- Housing for the 24 V distribution board of a simulator rig, on the floor plate under the seat. One per rig, 50 rigs a year.
- Datum: the middle of the box's footprint on the plate.
- Board: 126 × 80 × 1.6 mm, with four 3.2 mm holes at x = ±58 mm, 34 mm behind and 22 mm ahead of the board's middle.
- A row of plugs stands along the board's front edge. Every lead must plug in from outside with the lid on.
- Leave 25 mm free above the board and 5 mm below.
- A separate lid closes the top, and its flap closes the front down to 25 mm above the plate, just over the plugs. Board and lid are held by 2.9 × 9.5 mm tapping screws.
- The plate has M6 threads, one at each end of the box, 168 mm apart.
- Space: 210 × 110 mm, 50 mm high, from x = -112 to 98 mm and from 52 mm behind the datum to 58 mm ahead of it. Beyond x = -89 mm a frame rail leaves only 30 mm of height.

The plugs decide the shape: the board's front edge has to reach the outside. I let it lie on the front wall, which stops at 11 mm, and open the front above that over 130 mm, so the whole row is exposed.

The box is printed in PA12 powder, since 50 a year carry no mould. It is 150 × 86 × 42 mm with 3 mm walls. Four round posts hold the board at 11 mm, which leaves 8 mm for solder tails below and 29 mm above. Four 10 mm square posts grow out of the corners for the lid, at x = ±70 and y = ±38 mm. All eight have 2.3 mm pilots, 9 mm deep, for the tapping screws. Under the board's posts 2 mm of floor remains closed.

A flange 18 mm wide and 5 mm thick runs out at both ends, with 6.6 mm holes 168 mm apart, reached from above. The total length is 186 mm.

CAD program (CadQuery, mm):

```python
"""Power box. The board's front edge lies on the front wall, so that its plugs go in from outside."""

import cadquery as cq

CORNER_R = 3
CLEAR = {3: 3.4, 4: 4.5, 5: 5.5, 6: 6.6, 8: 9}
BOX = (150, 86)
BOX_H = 42
BOX_WALL = 3
BOX_FLOOR = 5
BOX_EAR = 84
BOX_EAR_W = 18
BOX_POST = 10
LID_SCREW = (70, 38)
POWER_BOARD = (126, 80)
POWER_BOARD_Z = 11
POWER_BOARD_Y, POWER_HOLES = (BOX[1] - POWER_BOARD[1]) / 2, [(x, y) for x in (-58, 58) for y in (-34, 22)]
SIDES = (-1, 1)


def four(x, y, at=(0, 0)):
    return [(at[0] + i * x, at[1] + j * y) for i in SIDES for j in SIDES]


SCREW_PILOT = 2.3

posts = [(x, POWER_BOARD_Y + y) for x, y in POWER_HOLES]

lid_posts = (
    cq.Workplane("XY", origin=(0, 0, BOX_WALL))
    .pushPoints(four(*LID_SCREW))
    .rect(BOX_POST, BOX_POST)
    .extrude(BOX_H)
    .edges("|Z")
    .fillet(2)
)
cavity = (
    cq.Workplane("XY", origin=(0, 0, BOX_WALL))
    .rect(BOX[0] - 2 * BOX_WALL, BOX[1] - 2 * BOX_WALL)
    .extrude(BOX_H)
    .cut(lid_posts)
)
front = cq.Workplane("XY", origin=(0, BOX[1] / 2, POWER_BOARD_Z)).box(
    2 * LID_SCREW[0] - BOX_POST, 3 * BOX_WALL, BOX_H, centered=(True, True, False)
)
ears = cq.Workplane("XY").slot2D(2 * BOX_EAR + BOX_EAR_W, BOX_EAR_W).extrude(BOX_FLOOR)

box = (
    cq.Workplane("XY")
    .rect(*BOX)
    .extrude(BOX_H)
    .edges("|Z")
    .fillet(CORNER_R)
    .union(ears)
    .cut(cavity)
    .cut(front)
    .union(cq.Workplane("XY").pushPoints(posts).circle(3.5).extrude(POWER_BOARD_Z))
    .copyWorkplane(cq.Workplane("XY", origin=(0, 0, POWER_BOARD_Z)))
    .pushPoints(posts)
    .hole(SCREW_PILOT, 9)
    .copyWorkplane(cq.Workplane("XY", origin=(0, 0, BOX_H)))
    .pushPoints(four(*LID_SCREW))
    .hole(SCREW_PILOT, 9)
    .copyWorkplane(cq.Workplane("XY", origin=(0, 0, BOX_FLOOR)))
    .pushPoints([(-BOX_EAR, 0), (BOX_EAR, 0)])
    .hole(CLEAR[6])
)

result = box
```
